Design the part that hangs a drone's 430 g camera gimbal from rubber dampers.

- Datum: pan axis, at the face on which the pan motor's flange sits from above.
- Motor: 24 mm pilot, three M2 screws on a 28.6 mm circle, one straight ahead. Its stator passes down through this part.
- Driven link: its rim turns 4.6 mm below the datum. A cut-back right across the rim, from 14 to 17.5 mm radius, 2 mm deep, 224° long and centred at the rear, must meet a fixed stop at ±105° of pan.
- Dampers: four, with 6 mm necks that grip 2 mm of thickness; 27 mm to each side and 7 mm ahead, and 26 mm to each side and 21 mm behind.
- Catches, in case the rubber tears: posts from above, 6.4 mm thick, 33 mm to each side and 7 mm behind, ending 6 mm below the datum in 12 mm washers. They must not touch in normal flight.
- Outdoors; 20,000 a year.

A stiff ring for the motor and thin wings for the dampers suggest one casting. At this volume I die-cast it in A380. The 24 mm pilot is then bored and the three M2 holes tapped, so the motor's centring does not depend on the die; its height and squareness still do, through the as-cast seat. The casting is painted, because A380 corrodes outdoors.

The ring is 35 mm across and 4 mm thick, which gives the screws thread and leaves 0.6 mm to the turning rim below. The wings are 2 mm thick to suit the dampers' necks, and lie flush with the ring's underside.

The catch posts pass through 10 mm holes with 1.8 mm of room all round. The 12 mm washers hang 2 mm below the wings. The dampers can therefore work freely, yet the plate cannot drop past the washers.

A lug at the rear of the ring, at 14.6 to 17 mm radius, reaches 2.2 mm below it into the rim's cut-back, and stops 0.4 mm short of its floor. It is 14° wide where the rim's upper edge meets it, so the 224° cut-back leaves 105° each way.

Without draft, the wings' edges, the lug and the six holes for dampers and catches would drag in the die. They have 2.5°, like the ring's side, which changes them by less than 0.1 mm a side. The holes open upward from their full 6 and 10 mm at the underside, so the necks still fit and the posts keep their room.

CAD program (build123d, mm):

```python
"""Gimbal plate. The brief's datum lies at (0, PAN_Y, PAN_Z); z points up, and ahead is -y."""

import math
from build123d import *

CUT = Mode.SUBTRACT
SIDES = (1, -1)
DIE_DRAFT = 2.5
PAN_Y = -153
PAN_Z = -11.5
STOP_R, STOP_HALF, STOP_TOP = (14.6, 17), 7, 6.2  # the lug under the ring: its radii, half its angle, and how far below the datum it ends
RING_D = 35
RING_T = 4
RING_BORE = 24
GIMBAL_PCD = 28.6
DAMPERS, DAMPER_NECK, PLATE_T = [(s * x, y) for x, y in ((27, -160), (26, -132)) for s in SIDES], 6, 2
PLATE_WING = [(8, PAN_Y - 14), (33.5, -166.5, 6), (41.5, -146, 9), (31, -123, 6), (8, PAN_Y + 14)]
CATCHES = [(s * 33, -146) for s in SIDES]
CATCH_HOLE = 10


def outline(points, grow=0.0):
    """A closed anticlockwise outline through (u, v, corner radius), moved outward by grow."""
    spots = [Vector(*p[:2]) for p in points]
    if sum(a.cross(b).Z for a, b in zip(spots, spots[1:] + spots[:1])) < 0:
        return outline(points[::-1], grow)
    corners = []
    for k, spot in enumerate(spots):
        into, onward = (spot - spots[k - 1]).normalized(), (spots[(k + 1) % len(spots)] - spot).normalized()
        turn = math.atan2(into.cross(onward).Z, into.dot(onward))
        out = Vector((into + onward).Y, -(into + onward).X).normalized()
        spot += out * (grow / math.cos(turn / 2))
        radius = max(points[k][2] + math.copysign(1, turn) * grow, 0.2) if len(points[k]) > 2 and points[k][2] else 0
        reach, bulge = radius * math.tan(abs(turn) / 2), math.copysign(radius / math.cos(turn / 2) - radius, turn)
        corners.append((spot - into * reach, spot - out * bulge, spot + onward * reach))
    edges = []
    for corner, following in zip(corners, corners[1:] + corners[:1]):
        if (corner[0] - corner[2]).length > 1e-6:
            edges.append(Edge.make_three_point_arc(*corner))
        edges.append(Edge.make_line(corner[2], following[0]))
    return Wire(edges)


def prism(points, start, end, draft=0.0, grow=0.0, at=Plane.XY):
    """An outline drawn at start and carried to end, narrowing by the draft."""
    first = at * Pos(0, 0, start) * outline(points, grow)
    if not draft:
        return Solid.extrude(Face(first), (at * Pos(0, 0, end)).position - (at * Pos(0, 0, start)).position)
    return Solid.make_loft([first, at * Pos(0, 0, end) * outline(points, grow - abs(end - start) * math.tan(math.radians(draft)))], ruled=True)


def spun(profile, centre=(0, 0), at=Plane.XY):
    """A solid of revolution from (radius, height, corner radius)."""
    return at * Pos(*centre) * Solid.revolve(Face(Plane.XZ * outline(profile)), 360, Axis.Z)


def peg(d, start, end, centre=(0, 0), draft=0.0, at=Plane.XY):
    """A round boss or hole of diameter d at start, narrowing by the draft toward end."""
    return spun([(0, start), (d / 2, start), (d / 2 - abs(end - start) * math.tan(math.radians(draft)), end), (0, end)], centre, at)


def polar(radius, angle):
    return radius * math.cos(math.radians(angle)), radius * math.sin(math.radians(angle))


FLIP = Rot(180, 0, 0)
GIMBAL_SCREWS = [polar(GIMBAL_PCD / 2, a) for a in (60, 180, 300)]
PAN = Pos(0, PAN_Y, PAN_Z) * FLIP * Rot(0, 0, -90)


def stator_way(at):
    return peg(RING_BORE - 0.8, RING_T + 0.5, -1, draft=-2, at=at)


def seat_holes(at):
    """What is cut in a fixed link's ring after casting: the pilot bore and three M2 threads."""
    return [peg(RING_BORE, -1, RING_T + 0.3, at=at), *(peg(2, -1, RING_T + 0.3, c, at=at) for c in GIMBAL_SCREWS)]


def stop_lug(at):
    """Narrows downward by its draft, and has its true size 4.6 mm below the datum, where the rim meets it."""
    slope = math.tan(math.radians(STOP_HALF))
    return prism([(r, k * r * slope) for k in SIDES for r in STOP_R[::k]], RING_T - 1, STOP_TOP, DIE_DRAFT, 0.07, at)


def gimbal_plate_casting():
    low = PAN_Z - RING_T
    with BuildPart() as plate:
        add(peg(RING_D + 0.4, low, PAN_Z, (0, PAN_Y), DIE_DRAFT))
        add([prism([(s * p[0], *p[1:]) for p in PLATE_WING], low, low + PLATE_T, DIE_DRAFT) for s in SIDES])
        add(stop_lug(PAN))
        # The holes open upward, from their full size at the underside
        add([peg(DAMPER_NECK, low - 0.1, 0, c, -DIE_DRAFT) for c in DAMPERS] + [peg(CATCH_HOLE, low - 0.1, 0, c, -DIE_DRAFT) for c in CATCHES] + [stator_way(PAN)], mode=CUT)
    return plate.part


with BuildPart() as plate:
    add(gimbal_plate_casting())
    add(seat_holes(PAN), mode=CUT)

result = plate.part
```
